Behind the drive housing of an outdoor tracked carrier we need an upright wall that closes the gap between the housing's lift-off cover and the load deck's frame. It takes the cover's rear screws and leads rain away sideways. Yearly need: 40.

Zero is the wall's rear face and the underside of the deck frame's front tube. That tube is 30 mm square and its front face lies 7 mm behind the wall. The hull's side walls are 464 mm apart inside. Behind the wall their top edges are at height 0; from its rear face forward they rise to height 117. All are mild steel, to be welded.

The cover's inside top is at height 117, with a 2 mm inside bend. Its rear lip hangs down behind the wall to height 89. Three M6 screws come from behind at height 100, on the centre and 180 mm to each side. Together they may carry 390 N up or down when someone pushes the camera mast on the cover.

One sheet can be wall and gutter at once. I use 2 mm S235, cut by laser and folded once, which welds to the steel around it.

The foot turns rearward under the front tube and overlaps it by 7 mm, enough for a weld. With the wall and the tube's front face it forms a channel 7 mm wide. The side walls end level with its floor, so rain runs out at both ends.

The wall stops at height 115, 2 mm under the cover's inside, so that its edge clears the cover's bend. It spans the full 464 mm and is welded to both side walls.

Two millimetres are too thin for an M6 thread. Three 8 mm holes at height 100 take the collars of weld nuts on the front face. The mast's 390 N is 130 N a screw. On a collar 0.75 mm high that is 130 / (8 x 0.75) = 22 MPa at the hole's edge, before the weld helps.

The part in OpenSCAD (millimetres):

```openscad
/*
Bulkhead. The housing's rear wall; its foot forms a gutter under the deck frame.

x points forward and z up; the brief's zero lies at x = -241, z = 209.
*/

$fn = 96;
eps = 0.01;

SHEET = 2;
BEND_R = 2;
HULL_Y = 235;  // half the width over the cheeks
CHEEK_T = 3;
TUB_Y = HULL_Y - CHEEK_T;
TUBE = 30;
DECK_T = 6;
DECK_TOP = 245;
FRAME_TOP = DECK_TOP - DECK_T;
FRAME_UNDER = FRAME_TOP - TUBE;
HOUSING_REAR = -243;
HOUSING_TOP = 328;
WELD_COLLAR = [8, 0.75];
COVER_SCREW_Z = HOUSING_TOP - 19;
COVER_SCREW_Y = [-180, 0, 180];
BULKHEAD_X = HOUSING_REAR + SHEET;  // its rear face
BULKHEAD_FOOT = 14;
BULKHEAD_TOP = HOUSING_TOP - SHEET - BEND_R;

// Points of an arc from angle a to angle b.
function arc(centre, r, a, b, steps = $fn / 4) =
    [for (i = [0:steps]) let (t = a + (b - a) * i / steps) centre + r * [cos(t), sin(t)]];

// The section of the folded sheet, x forward and y up.
module bulkhead_section() {
    bend = [BULKHEAD_X - BEND_R, FRAME_UNDER + BEND_R];
    foot_end = BULKHEAD_X - BULKHEAD_FOOT;
    polygon(concat(
        [[foot_end, FRAME_UNDER - SHEET]],
        arc(bend, BEND_R + SHEET, -90, 0),
        [[BULKHEAD_X + SHEET, BULKHEAD_TOP], [BULKHEAD_X, BULKHEAD_TOP]],
        arc(bend, BEND_R, 0, -90),
        [[foot_end, FRAME_UNDER]]
    ));
}

difference() {
    rotate([90, 0, 0])
        linear_extrude(height = 2 * TUB_Y, center = true)
            bulkhead_section();
    for (y = COVER_SCREW_Y)
        translate([BULKHEAD_X - eps, y, COVER_SCREW_Z])
            rotate([0, 90, 0])
                cylinder(h = SHEET + 2 * eps, d = WELD_COLLAR[0]);
}
```
